Fitters need a warning sign on top of a servo motor whose housing gets too hot to touch. The place is a flat painted strip, 30 mm wide between cooling grooves. Measured from the housing's front edge, the space is free up to 36 mm, where the rating label begins. The sign must be known by its shape even when dirty, and must stay on through oil mist, wiping and years of warming and cooling. It carries no load. Yearly quantity: 10,000.

A triangle is read as a warning before any print is, so the label itself has that shape, with sides of 16 mm. It fits the 30 mm strip without touching a groove, where an edge would lift, and leaves room to place it by hand ahead of the rating label. The shape alone doesn't say what the danger is, and a blank triangle wouldn't tell the fitter that the housing is hot. So the label bears the hot-surface sign (ISO 7010 W017) as print, black on yellow and filling the 16 mm triangle.

The material is 0.1 mm clear PET film. It stands oil and wiping better than paper, and it is thin enough to lie close with little edge to catch a cloth. The corners are rounded to 1 mm, because sharp tips peel first.

The sign is screen-printed in mirror image on the film's underside, black first and then opaque yellow, so that the film shields the ink from oil and wiping. The outline is then cut to the print on a steel-rule die, which is cheap to make and quick enough for 10,000 a year. Adhesive holds it, so the housing needs no holes.

CAD program (FreeCAD, mm):

```python
"""Warning label.

The origin is the triangle's centre on the adhesive face, 15 mm behind the housing's front edge.
x runs along the motor to its rear, and the corner at -y is the top of the sign.
The hot-surface sign, ISO 7010 W017, is printed on the adhesive face in mirror image; the ink isn't drawn.
"""

from math import cos, radians, sin, sqrt
import FreeCAD as App
import Part
from FreeCAD import Vector

LABEL_T = 0.1
WARNING_SIDE = 16


def polar(diameter, count, start=0.0):
    """Points evenly spaced on a circle, here the triangle's corners."""
    return [Vector(diameter / 2 * cos(radians(start + 360 * k / count)), diameter / 2 * sin(radians(start + 360 * k / count)), 0) for k in range(count)]


corners = polar(2 * WARNING_SIDE / sqrt(3), 3, -90)
label = Part.Face(Part.makePolygon(corners + corners[:1])).extrude(Vector(0, 0, LABEL_T))
label = label.makeFillet(1, [e for e in label.Edges if e.BoundBox.ZLength > LABEL_T / 2])

result = label
Part.show(result)
```
